Two M10 jack studs move a motor plate to tension its belts, and the lower front rail of the stand is what they push against. It measures 500 mm over its ends, joins a side rail squarely at each, and has a leg above and a foot below each corner, the foot's top being 40 mm under the rail's top face. The studs pass through its outer face 110 mm either side of the middle and 22 mm below the top, with a nut on each side; because the belts run outside the stand, one stud pushes outward with 1.35 kN while the other pulls inward with 0.6 kN. The motor plate's flange comes within 50 mm of the outer face. The yearly need is 500, for use in a dusty, unheated shed.

Here the main load is horizontal, so the rail needs depth in that direction as well as a flat face for the nuts. I choose 40 x 40 x 4 angle in S235 with its top flange turned inward. It stays 10 mm clear of the motor plate's flange at its nearest.

The worst bending is at the pushing stud. The nearer corner carries (1,350 x 360 - 600 x 140) / 500 = 804 N, and 804 x 140 mm = 113 N m. With about 1,500 mm³ left beside the hole, that would be 75 N/mm² if the rail bent only horizontally; an angle free to bend vertically too reaches 92 N/mm². The studs also act 20 mm below the middle of the top flange's thickness, and so twist the rail: 804 N x 20 mm = 16 N m, or 40 N/mm² of shear in the 4 mm walls. Together that equals 115 N/mm², half the yield stress, which is still safe.

The 11 mm holes lie midway between the underside of the top flange and the lower edge. An M10 nut then has over 8 mm free above and below its corners for a spanner.

The ends are mitred to meet the side rails flush. Saw and drill are all it needs before it is welded in and coated with the stand.

CAD program (CadQuery, mm):

```python
"""Front low rail."""

import cadquery as cq

ANGLE, ANGLE_WALL = 40, 4
STAND_Y = 250
FOOT_H = 168
DECK_Z = FOOT_H + ANGLE  # top of the lower frame
CLEARANCE = {4: 4.5, 5: 5.5, 6: 6.6, 8: 9, 10: 11, 12: 13.5}
JACK_Y = 110
JACK_Z = 186
SIDES = (-1, 1)


def angle_section(u=1, v=1):
    """The angle with its heel at the origin and its legs toward u and v."""
    points = [  # square root and toes, as the stock has them
        (0, 0),
        (ANGLE, 0),
        (ANGLE, ANGLE_WALL),
        (ANGLE_WALL, ANGLE_WALL),
        (ANGLE_WALL, ANGLE),
        (0, ANGLE),
    ]
    return cq.Workplane("YZ").polyline([(u * a, v * b) for a, b in points]).close()


length = 2 * STAND_Y
side_holes = [(s * JACK_Y, JACK_Z - DECK_Z) for s in SIDES]

# plan of the rail, mitred at both ends
mitred = (
    cq.Workplane("XY")
    .polyline([
        (-length / 2, 0),
        (length / 2, 0),
        (length / 2 - ANGLE, ANGLE),
        (-length / 2 + ANGLE, ANGLE),
    ])
    .close()
    .extrude(-ANGLE)
)

bar = (
    angle_section(1, -1)
    .extrude(length / 2, both=True)
    .intersect(mitred)
    .copyWorkplane(cq.Workplane("XZ"))
    .pushPoints(side_holes)
    .hole(CLEARANCE[10], ANGLE_WALL)
)

result = bar
```
